The front caster of a cleaning robot swivels about an upright axis. Design the piece that joins its fork to the chassis and lets it turn.

Heights are from the underside of the fork's roof, in mm.

- Fork: acetal, with a bore of 3.93 from 0 to 8.6. The part must stay fast in it.
- Chassis: an ABS sleeve with a bore of 4.2, from 8.6 to 17.6, open above. The part turns in it and is secured over its top with a standard E-clip, DIN 6799 size 3.2.
- Below the roof the caster's roller comes to within 1.7, at 3.5 from the axis.
- Sideways load: 23 N at the roller's axle, 14.4 below the roof, when the robot drives against a sill.
- Owners pull the roller out downward with about 10 N.
- Wet floors. 50,000 a year.

This is a headed pin, and at 50,000 a year it is quicker to head than to turn. Turned from 7 mm bar, more than half the steel would become chips. Headed from 4 mm wire, the head uses up only about 4 mm of length.

The 4 mm shank presses into the fork's 3.93 bore and turns in the sleeve with 0.2 mm of play. The head, 7 mm across and 1.2 high, bears under the fork's roof, so a pull on the roller can't draw the fork off. It stays 0.5 mm clear of the roller.

The side load bends the shank most where it enters the sleeve: 23 N x 23 mm = 530 N mm, or 84 MPa, far below what C10C bears.

The clip's groove is rolled in 0.2 mm above the sleeve, so the caster swivels freely. The tip is chamfered to find the bores, and zinc keeps off rust.

The model, in CadQuery:

```python
"""Caster stem. Headed, with a groove for an E-clip DIN 6799 3.2.
Here z = 0 is the floor, and the underside of the fork's roof lies at z = 27.4."""

import cadquery as cq

CASTER_SLEEVE_Z = 45
FORK_ROOF_Z = 27.4

STEM_D, STEM_HEAD, STEM_GROOVE_Z, STEM_TOP = 4, (7, 1.2), CASTER_SLEEVE_Z + 0.2, CASTER_SLEEVE_Z + 2.6
CLIP_GROOVE = 3.2, 0.65

r, head, low = STEM_D / 2, STEM_HEAD[0] / 2, FORK_ROOF_Z - STEM_HEAD[1]
stem = (
    cq.Workplane("XZ")
    .polyline([(0, low), (head, low), (head, FORK_ROOF_Z), (r, FORK_ROOF_Z), (r, STEM_TOP - 0.4), (r - 0.4, STEM_TOP), (0, STEM_TOP)])
    .close()
    .revolve(360, (0, 0, 0), (0, 1, 0))
    .faces("<Z")
    .edges()
    .fillet(0.3)
)
groove = (
    cq.Workplane("XY", origin=(0, 0, STEM_GROOVE_Z))
    .circle(6 / 2)
    .circle(CLIP_GROOVE[0] / 2)
    .extrude(CLIP_GROOVE[1])
)

result = stem.cut(groove)
```
